Inside a sealed hull, a control board sits above oil hoses. It needs a support that also shields it if a hose sprays, and that lifts out together with it.

- Origin at the board's centre; x forward, y left.
- Board: 160 × 104 mm, on six standoffs at (±74, ±46) and (0, ±46). They are 15 mm high with M4 male threads 8 mm long.
- Supports: two upright 16 mm posts at (0, ±66), each with an M6 thread in its top.
- The two post screws must be reachable from above with the board in place.
- The space below the standoffs' threads is free for 5 mm.
- Damp air. Quantity: 60 a year.

A flat plate does all of this except stop a jet from the side, so it is laser-cut from 5 mm S235, with its M4 holes tapped, and painted. It measures 166 × 110 mm, 3 mm more than the board on every side, which puts steel between the whole board and a hose that sprays from straight below. It doesn't stop a slanting jet from a hose beside the plate: that can pass through the 15 mm gap and hit the board's underside. To stop it, the plate must grow to 172 × 116 mm and get a rim of 3 mm steel strip, 16 mm high, welded on top along its edge. The rim then stands 3 mm clear of the board and ends 1 mm above its underside, and its outer face, at y = ±58, leaves the heads of the post screws free.

The posts stand outside the board's width. Two ears, 40 mm wide, reach out to y = ±74 and cover the post tops. Their 6.6 mm holes lie 14 mm outside the board's edge, so a key reaches the M6 screws from above, and two screws free shelf and board together.

The standoffs screw straight into the plate. Their 8 mm threads come out 3 mm below, within the free space, and no nuts are needed.

CAD program (build123d, mm):

```python
"""Board shelf. Shields the board from a hose that sprays below it, and lifts out with it. z = 0 is the plate's underside, on the posts."""

from build123d import *

SIDES = (-1, 1)  # right, left
SHEET = 5
CLEAR = {4: 4.5, 5: 5.5, 6: 6.6, 8: 9, 10: 11, 12: 13.5}
BOARD = (160, 104)
BOARD_X = 335
POST = (BOARD_X, 66)
POST_D = 16
BOARD_HOLES = [(i * 74, j * 46) for i in SIDES for j in SIDES] + [(0, j * 46) for j in SIDES]


def about_x(*half):
    """Corners on the side of +y, and their mirror images."""
    return [*half, *[(x, -y, *r) for x, y, *r in reversed(half)]]


def discs(d, *centres):
    with BuildSketch() as shape:
        with Locations(*centres):
            Circle(d / 2)
    return shape.sketch


x, y = POST[0] - BOARD_X, POST[1]
with BuildPart() as shelf:
    with BuildSketch():
        RectangleRounded(BOARD[0] + 6, BOARD[1] + 6, 5)
        with Locations((x, 0)):
            RectangleRounded(40, 2 * y + POST_D, 5)
        add(discs(CLEAR[6], *about_x((x, y))), mode=Mode.SUBTRACT)
        add(discs(4, *BOARD_HOLES), mode=Mode.SUBTRACT)
    extrude(amount=SHEET)

result = shelf.part
```
